Datum: the outer face of a bearing housing, measured outward.
- The part closes the housing, keeps grease in and dirt out, and stops the bearing's outer ring.
- Housing bore: 160 mm. The ring's face lies 6 mm inside, and needs 0.5 mm of end play.
- Screw holes in the housing: four M8, 18 mm deep, on a 182 mm circle.
- A lock nut of 120 mm diameter turns inside, and the axle's end stands 12 mm out.
- A grease nipple M8 x 1 must be reached from outside, on the axle's line.
- Thrust from the ring: up to 31 kN outward.
- Eight per cart, 480 a year.

Everything but the screw circle is round, so I turn the cap from C45 bar and drill it.

A spigot of 159.9 mm enters the bore by 5.5 mm, which leaves the ring its 0.5 mm. Behind it the cap is hollowed to 136 mm, 8 mm clear of the nut all round. The hollow is 14 mm deep beyond the housing face, so the axle's end turns with at least 1.5 mm to spare.

A flange of 200 x 8 mm takes the four screws; the thrust asks 31/4 = 7.8 kN of each. The middle stands out as a hat of 150 mm, 22 mm high, with an end wall of 8 mm for the nipple's thread.

CAD program (build123d, mm):

```python
"""Bearing cap."""

import math
from build123d import *

CLEAR = {4: 4.5, 5: 5.5, 6: 6.6, 8: 9, 10: 11, 12: 12.5, 16: 17.5, 20: 22}
RUN = 0.05
LEAD_IN = 1
LOAD_BEARING = (90, 160, 40)
CAP_D, CAP_T, CAP_HAT, CAP_ROOM, CAP_H, CAP_SPIGOT, CAP_PCD = 200, 8, 150, 136, 22, 5.5, 182


def polar(radius, degrees, x=0):
    return (x + radius * math.cos(math.radians(degrees)), radius * math.sin(math.radians(degrees)))


def circle_of(diameter, count, start=0, x=0):
    return [polar(diameter / 2, start + 360 * k / count, x) for k in range(count)]


def stepped(z, steps, edge=LEAD_IN, bore=False):
    """A turned outline (r, z) from steps (diameter, end), with a chamfer on every sharp edge."""
    points, out = [], -1 if bore else 1
    for k, (d, end) in enumerate(steps):
        drops = [out * (d - steps[j][0]) / 2 if 0 <= j < len(steps) else math.inf for j in (k - 1, k + 1)]
        first, last = (min(edge, drop / 2) for drop in drops)
        points += [(d / 2 - out * first, z), (d / 2, z + first)] if first > 0 else [(d / 2, z)]
        points += [(d / 2, end - last), (d / 2 - out * last, end)] if last > 0 else [(d / 2, end)]
        z = end
    return points


def turned(outside, inside=None):
    """The half section between two outlines, to be revolved about z."""
    inside = inside or [(0, outside[0][1]), (0, outside[-1][1])]
    with BuildSketch(Plane.XZ) as section:
        Polygon(*outside, *inside[::-1], align=None)
    return section.sketch


def rod(d, z0, z1, mode=Mode.ADD, at=((0, 0),)):
    with Locations(*[(x, y, (z0 + z1) / 2) for x, y in at]):
        Cylinder(d / 2, abs(z1 - z0), mode=mode)


def holes(d, z0, z1, at=((0, 0),)):
    rod(d, z0, z1, Mode.SUBTRACT, at)


CAP_HOLES = circle_of(CAP_PCD, 4, 45)


def cap_room(z, d, top):
    """The recess in a cap, and the thread for its grease nipple."""
    return [(d / 2 + 0.5, z), (d / 2, z + 0.5), (d / 2, top - CAP_T), (8 / 2, top - CAP_T), (8 / 2, top)]


CAP_OUT = stepped(-CAP_SPIGOT, [(LOAD_BEARING[1] - 2 * RUN, 0), (CAP_D, CAP_T), (CAP_HAT, CAP_H)])
CAP_IN = cap_room(-CAP_SPIGOT, CAP_ROOM, CAP_H)

with BuildPart() as part:
    revolve(turned(CAP_OUT, CAP_IN), Axis.Z)
    holes(CLEAR[8], 0, CAP_T, CAP_HOLES)

result = part.part
```
